On each side of a robot's rail bed, a guide rail and the carriage's edge run in cement dust, and this part shields the first 3,000 mm of them from above and from outside. Take the bed beam's outer face and its row of M6 threads, 500 mm apart and starting 250 mm from the end, as datum: moving parts come within 17 mm of the face's plane on the inside and up to 177 mm above the threads, the carriage's upright wall passes 135 mm inside, and fixed lugs are welded to the outside of the face, up to 39 mm below the threads. Under the lip stands a fixed end stop too: its screw heads reach 187 mm above the threads, 41 to 93 mm inside the face and 69 to 147 mm from the beam's end. A hand may lean on it with 200 N, and 200 parts are needed a year.

One bend does the job: an upright leg screwed to the beam and a lip over the rail. It is 3 mm DC01 sheet, cut by laser, folded once and painted.

The lip is 115 mm wide, so its edge stops 23 mm short of the carriage's wall. Its underside lies 192 mm above the threads, 15 mm over the highest moving part and 5 mm over the end stop's screw heads. A lip 5 mm lower would still clear the carriage, but the screw heads would just touch its underside, and a fold that came out a little low would set the sheet on them. A hand's 200 N at the edge, spread over half a metre, bends it down by about 2.5 mm, so it stays clear of the carriage. At the beam's end, by the end stop, only about half as much sheet carries the hand: the edge goes down by about 5 mm there, and the lip over the screw heads by about 4 mm, which leaves them 1 mm. Should it touch them all the same, it only rests on a fixed part until the hand is gone.

The leg ends 29 mm below the threads, 10 mm above the lugs. That leaves room for their weld: a fillet along a lug's top edge stands some 6 mm up the face, and would hold off it a leg that ended only 3 mm above the lugs. The next sheet along the beam passes over more such lugs and another end stop, so its designer is asked to raise its lip by 5 mm and shorten its leg by 7 mm, to match this one. Six 8 mm holes leave the M6 screws 1 mm of play all round, enough to line up a long sheet on a welded beam. All outer edges are broken by 0.3 mm, because fitters lift it by hand.

The part in OpenSCAD (millimetres):

```openscad
// Far cover.

$fn = 96;

eps = 0.01;
EDGE_BREAK = 0.3;  // on cut edges that a hand meets

COVER_T = 3;
COVER_TOP = 865;
COVER_LOW = 641;
COVER_WIDE = 115;
COVER_LENGTH = 3000;
COVER_SCREW_Z = 670;  // clear of the end stop's screw heads and of the lugs' welds
COVER_PITCH = 500;
COVER_HOLE_D = 8;

BEND_INNER = COVER_T;  // the inner radius is one thickness
BEND_OUTER = BEND_INNER + COVER_T;

// Section across the sheet, beside the bend's axis, with its two ends' edges broken.
module sheet_section() {
    translate([(BEND_INNER + BEND_OUTER) / 2, 0])
        hull() {
            square([COVER_T - 2 * EDGE_BREAK, COVER_LENGTH], center = true);
            square([COVER_T, COVER_LENGTH - 2 * EDGE_BREAK], center = true);
        }
}

// Flat leg from the bend toward -y, with the edges of its lip broken.
module leg(reach) {
    rotate([90, 0, 0])
        hull() {
            linear_extrude(reach - EDGE_BREAK)
                sheet_section();
            linear_extrude(reach)
                translate([(BEND_INNER + BEND_OUTER) / 2, 0])
                    square([COVER_T - 2 * EDGE_BREAK, COVER_LENGTH - 2 * EDGE_BREAK], center = true);
        }
}

// Folded sheet along z, with the bend's axis at the origin.
module cover_fold() {
    rotate_extrude(angle = 90)
        sheet_section();
    leg(COVER_TOP - COVER_LOW - BEND_OUTER);
    mirror([1, 0, 0])
        rotate([0, 0, 90])
            leg(COVER_WIDE - BEND_OUTER);
}

module cover_holes() {
    for (k = [0 : floor(COVER_LENGTH / COVER_PITCH) - 1])
        translate([-eps, COVER_PITCH * (k + 0.5) - COVER_LENGTH / 2, 0])
            rotate([0, 90, 0])
                cylinder(d = COVER_HOLE_D, h = COVER_T + 2 * eps);
}

module far_cover() {
    difference() {
        translate([COVER_T - BEND_OUTER, 0, COVER_TOP - COVER_SCREW_Z - BEND_OUTER])
            rotate([90, 0, 0])
                cover_fold();
        cover_holes();
    }
}

far_cover();
```
